- Drives the single gear stage of a solar toy.
- Datum: the motor's front face.
- Motor shaft: plain steel, 0.8 mm, standing out 5.0 mm; its diameter varies a little between batches.
- Mating gear: 25 teeth, module 0.4, 20° pressure angle, profile shift −0.45, 1.5 mm wide, its middle 3.2 mm from the datum. Centres are 6.6 mm apart.
- Room beside the motor: an opening of 4.9 mm.
- Duty: 12,000 rpm, 0.07 mN m, no grease.
- A child presses it on by thumb, once, with 70 N at most.
- 200,000 a year.

Centres of 6.6 mm at module 0.4 make 33 teeth in all, so eight are left for this wheel. So few would be undercut, and a profile shift of +0.45 counters that and matches the gear's −0.45. Tips come out at 4.3 mm, and the roots are fully rounded.

Acetal runs dry and moulds cleanly at this size. The tooth load is only 0.07 / 1.6 = 0.04 N, so the shaft fit matters more. A round bore 0.02 mm tight could be loose on a thin shaft. Three flats, 0.08 mm tight, still grip, and the wall bends between them. They act over the last 1.8 mm; the rest of the bore only guides.

The teeth are 3.6 mm wide, about 1 mm more than the gear on each side. A 4.4 mm collar faces the motor and carries the gate, clear of the teeth.

The part in build123d (millimetres):

```python
"""Pinion. The collar stands on z = 0 and faces the motor, 0.4 mm off its front face; the far end is then flush with the shaft's."""

from math import acos, cos, pi, radians, sin, tan
from build123d import *

GRIP = 0.1  # how far inside the shaft's radius the lead-in's cone ends
PLUG_GRIP = 0.05  # how tight flats and ribs are on a peg: 17 to 26 N by hand, and nothing yields; the core pins are fitted at tool trial. For the toy's moulded pegs; this bore takes PLAIN_GRIP instead
SLIP = 0.08  # the play of a bore where it only guides
STEEL_LAND = 1.8
PLAIN_GRIP = 0.08  # how tight a socket's three flats are on a plain steel shaft, over the length STEEL_LAND
LEAD = 0.3  # lead-in chamfer
MODULE = 0.4
PINION_TEETH = 8
SHIFT = 0.45
PINION_ADDENDUM = 0.9
TOOTH_DEPTH = 2.3
PINION_FACE, PINION_COLLAR = 3.6, (4.4, 1.0)
SPINDLE_D = 0.8


def turned(profile, at=(0, 0)):
    """A round feature on an upright axis, from its (radius, z) corners."""
    with BuildPart() as feature:
        with BuildSketch(Plane.XZ):
            Polygon((0, profile[0][1]), *profile, (0, profile[-1][1]), align=None)
        revolve(axis=Axis.Z)
    return feature.part.translate((*at, 0))


def socket(d, z, at=(0, 0), lead=LEAD, grip=PLUG_GRIP, guided=0.0):
    """A hole for a peg of diameter d, with a round lead-in at its mouth z[0]. Of its six flats only every other one grips, so the wall
    between them can bend; over the length guided from the mouth, none does."""
    down = 1 if z[1] > z[0] else -1
    with BuildPart() as hole:
        with BuildSketch(Plane.XY.offset(z[0])) as loose:
            RegularPolygon((d + SLIP) / 2, 6, major_radius=False)
        extrude(amount=down * (guided or GRIP))
        with BuildSketch(Plane.XY.offset(z[0])):
            add(loose.sketch_local)
            RegularPolygon((d - grip) / 2, 3, major_radius=False, rotation=90, mode=Mode.INTERSECT)
        extrude(amount=z[1] - z[0])
        add(turned([(d / 2 + lead, z[0]), (d / 2 - GRIP, z[0] + down * (lead + GRIP))]))
    return hole.part.translate((*at, 0))


def toothed(teeth, shift, addendum, backlash=0.0):
    """A 20 degree involute wheel with a tooth on +x, and fully rounded roots under the base circle."""
    angle = radians(20)
    pitch = MODULE * teeth / 2
    base, tip = pitch * cos(angle), pitch + MODULE * (addendum + shift)
    root = tip - MODULE * TOOTH_DEPTH
    thick = (pi / 2 + 2 * shift * tan(angle) - backlash / MODULE) / teeth

    def spot(r, middle, side):
        roll = acos(min(base / r, 1))
        turn = middle + side * (thick + tan(angle) - angle - tan(roll) + roll)
        return r * cos(turn), r * sin(turn)

    radii = [base + (tip - base) * f for f in (0, 0.15, 0.4, 0.7, 1)]
    with BuildSketch() as wheel:
        with BuildLine():
            for k in range(teeth):
                middle, step = 2 * pi * k / teeth, 2 * pi / teeth
                for side in (-1, 1):
                    Spline([spot(r, middle, side) for r in radii])
                RadiusArc(spot(tip, middle, -1), spot(tip, middle, 1), -tip)
                ThreePointArc(spot(base, middle, 1), spot(root, middle + step / 2, 0), spot(base, middle + step, -1))
        make_face()
    return wheel.sketch


length = PINION_COLLAR[1] + PINION_FACE
with BuildPart() as pinion:
    Cylinder(PINION_COLLAR[0] / 2, PINION_COLLAR[1], align=(Align.CENTER, Align.CENTER, Align.MIN))
    extrude(toothed(PINION_TEETH, SHIFT, PINION_ADDENDUM), amount=length)
    add(socket(SPINDLE_D, (0, length), lead=0.2, grip=PLAIN_GRIP, guided=length - STEEL_LAND), mode=Mode.SUBTRACT)

result = pinion.part
```
